A hand-lever sheet shear needs a stop behind its blades, 300 a year, that meets the leading edge of sheets up to 1,250 mm wide and sets strips of 50 to 600 mm. It mounts on the front of a sliding carrier, 12 mm thick and 150 mm wide, whose face travels from 53 to 685 mm behind the cut; from the sheet's centreline on that face, two 9 mm holes, open from behind, lie 55 mm to each side, the table top is 44 mm above them, and at the closest setting the descending arm comes to 17 mm in front of the face and overhangs it 58 mm above the holes. Edges may be folded 6 mm thick, a 600 mm strip droops 71 mm, a skewed sheet can push one end with 160 N (80 kg sliding at 0.2 friction), and the workshop is unheated, with metal flakes about.

The stop needs a flat face, tall enough for a drooping edge and stiff when pushed at one end. A 700 mm length of 100 x 8 mm flat bar in S235 gives this with one saw cut and two holes; zinc plating protects it in the unheated shop.

Centred on the holes, the plate rises 6 mm above the table, the height of a folded edge, and passes 8 mm under the arm. It reaches 94 mm below the table, 23 mm beyond the droop of a 600 mm strip.

Each end stands 275 mm beyond the carrier, so 160 N gives 160 × 275 / 1,067 mm³ = 41 MPa and about 1.2 mm of give. A plate as wide as the sheet would double that overhang and give eight times as much.

The holes are tapped M8 right through. The 8 mm thickness gives one diameter of thread, and M8 x 20 screws through the carrier end flush with the front. That front stands 45 mm from the cut at the closest setting, inside the 50 mm needed.

CAD program (FreeCAD, mm):

```python
"""Gauge plate."""

import FreeCAD as App
import Part
from FreeCAD import Vector

PLATE_L, PLATE_H, PLATE_T = 700, 100, 8  # deep enough to meet a sheet that droops
PLATE_SCREWS = [-55, 55]

# the sheet's edge meets its front
plate = Part.makeBox(PLATE_L, PLATE_T, PLATE_H, Vector(-PLATE_L / 2, -PLATE_T / 2, -PLATE_H / 2))
for x in PLATE_SCREWS:
    hole = Part.makeCylinder(8 / 2, PLATE_T + 2, Vector(x, -PLATE_T / 2 - 1, 0), Vector(0, 1, 0))
    plate = plate.cut(hole)

result = plate
Part.show(result)
```
